Please design the left rear upright of a switchgear cell: 1,860 mm high, wall directly behind, so the gear must be fixed from the front. Datum: outer front edge at the floor.
- Three equipment rails lie on its front: M8 bolts 16 in, at heights 410, 490, 1,130, 1,210, 1,530, 1,610.
- Cross ties lie on its front: 5 mm holes 104 in, at 15, 85, 1,795, 1,845.
- Gussets meet its inner side, 120 in: 5 mm holes 24 back, at 155, 215, 1,665, 1,725.
- Side members' webs lie inside the outer wall at 0 to 120, 880 to 930, 1,420 to 1,470 and 1,780 to 1,860; 5 mm holes 16 and 34 back, 15 from their edges, at mid-height on the 50s.
- Next cell, flush outside: M10, 25 back, at 200, 1,050, 1,700.

The wall line is 50 back. Half a switch: 300 N down, with 188 N out at 1,570 and in at 1,170. 600 a year.

The gear is fixed from the front, so the post is a channel with its back to the wall and two lips forward. The outer lip, 38 wide, takes the rails; the inner one, 32 wide, takes the ties. Between them 50 mm stays open.

Strength is not the problem. The switch's couple is 188 x 400 = 75,000 N·mm, and the 120 x 50 section in 2 mm sheet has about 7,000 mm³: 11 N/mm². The sheet is galvanised DX51D, punched and given four folds.

Two millimetres is too thin for M8 threads, so the rail holes are hexagons 11 across flats for blind rivet nuts, which cannot turn in them. Three spare ones sit at 815, 1,295 and 1,375.

The side members' webs enter through slits at the front edge of the outer wall. Their rivets are countersunk, so the next cell closes up flat.

The model, in FreeCAD:

```python
"""Left rear post."""

import FreeCAD as App
import Part
from FreeCAD import Vector
from math import cos, pi, radians, sin, tan

WIDTH = 1000
FRAME_H = 1860
DEPTH = 1000
HALF = WIDTH / 2
T = 2
BEND_R = 2
EAR = BEND_R + T + 1  # the slits cut through the bend, and end this far in and back from its outside
RIVET_HOLE = 5
M10_HOLE = 11
SIDES = (-1, 1)
RIGHT = Vector(1, 0, 0)
BACK = Vector(0, 1, 0)
POST_D, LIP = 50, 32
HEADER_H = 80
HEADER_Z = FRAME_H - HEADER_H
MARGIN = 15  # rivet to edge
ROW_Z = (200, 1050, 1700)  # M10 bolts to the next cell
REAR_POST_W = 120
REAR_LIP = 38
TIE_H = 100
REAR_Y, REAR_X = DEPTH - POST_D, HALF - REAR_POST_W
TIE_RIVET_X, TIE_RIVET_Z = REAR_X + LIP / 2, (MARGIN, TIE_H - MARGIN, HEADER_Z + MARGIN, FRAME_H - MARGIN)
GUSSET_Y = DEPTH - 10
GUSSET_RIVETS, GUSSET_RIVET_Z = (55, 115), 16
GUSSET_RIVET_Y = GUSSET_Y - GUSSET_RIVET_Z
GUSSET_POST_Z = [z for a in GUSSET_RIVETS for z in (TIE_H + a, HEADER_Z - a)]
RAIL_Z = (450, 1170, 1570)
RAIL_BOLTS = 80
RAIL_BOLT_Z = [z + s * RAIL_BOLTS / 2 for z in RAIL_Z for s in SIDES]
RIVET_NUT_HOLE = 11
SPARE_Z = (815, 1295, 1375)  # spare holes for rivet nuts
BASE_H = 120
SIDE_RAIL_H = 50
SIDE_RAIL_Z = (880, 1420)
SIDE_MEMBERS = [(0, BASE_H), *[(z, SIDE_RAIL_H) for z in SIDE_RAIL_Z], (HEADER_Z, HEADER_H)]  # lower edge and height
SIDE_RIVET_PITCH = 18
SINK_D, SINK_ANGLE = 9.5, 120  # the side rivets lie flush, so that cells close up in a row
SINK_H = SINK_D / 2 / tan(radians(SINK_ANGLE / 2))  # to the cone's point


def rounded_box(inset, radius):
    """The post's outline, set in on all four sides, with its upright edges rounded."""
    box = Part.makeBox(REAR_POST_W - 2 * inset, POST_D - 2 * inset, FRAME_H, Vector(inset, inset, 0))
    return box.makeFillet(radius, [e for e in box.Edges if e.BoundBox.ZLength > 1])


def holes(shape, d, axis, points):
    """Round holes through the one wall that each point lies on."""
    return shape.cut([Part.makeCylinder(d / 2, 4 * T, p - axis * (2 * T), axis) for p in points])


def hexagon(x, z):
    """Hexagonal hole for a rivet nut, through the front wall."""
    r = RIVET_NUT_HOLE / 2 / cos(pi / 6)
    angles = [radians(30 + 60 * i) for i in range(6)]
    points = [Vector(x + r * cos(a), 0, z + r * sin(a)) for a in angles]
    return Part.Face(Part.makePolygon(points + points[:1])).extrude(BACK * T)


def side_rivets(height):
    """Rivets at one end of a side member: across the post's side wall, and up from the member's lower edge."""
    rows = (MARGIN, height - MARGIN) if height > SIDE_RAIL_H else (height / 2,)
    return [((POST_D + s * SIDE_RIVET_PITCH) / 2, z) for s in SIDES for z in rows]


SIDE_RIVETS = [(y, low + z) for low, height in SIDE_MEMBERS for y, z in side_rivets(height)]


def side_joints(shape, lip_y):
    """In a post's side wall: slits beside the lip for the side members, their countersunk holes, and the holes to the next cell."""
    shape = shape.cut([Part.makeBox(EAR, 2 * EAR, height, Vector(0, lip_y - EAR, low)) for low, height in SIDE_MEMBERS])
    seats = [Vector(0, y, z) for y, z in SIDE_RIVETS]
    shape = holes(shape, RIVET_HOLE, RIGHT, seats)
    shape = shape.cut([Part.makeCone(SINK_D / 2, 0, SINK_H, p, RIGHT) for p in seats])
    return holes(shape, M10_HOLE, RIGHT, [Vector(0, POST_D / 2, z) for z in ROW_Z])


post = rounded_box(0, BEND_R + T).cut(rounded_box(T, BEND_R))
post = post.cut(Part.makeBox(REAR_POST_W - LIP - REAR_LIP, 2 * T, FRAME_H, Vector(REAR_LIP, -T, 0)))
post = post.cut([hexagon(LIP / 2, z) for z in (*RAIL_BOLT_Z, *SPARE_Z)])
post = holes(post, RIVET_HOLE, BACK, [Vector(HALF - TIE_RIVET_X, 0, z) for z in TIE_RIVET_Z])
post = holes(post, RIVET_HOLE, RIGHT, [Vector(REAR_POST_W, GUSSET_RIVET_Y - REAR_Y, z) for z in GUSSET_POST_Z])
post = side_joints(post, 0)

result = post
Part.show(result)
```
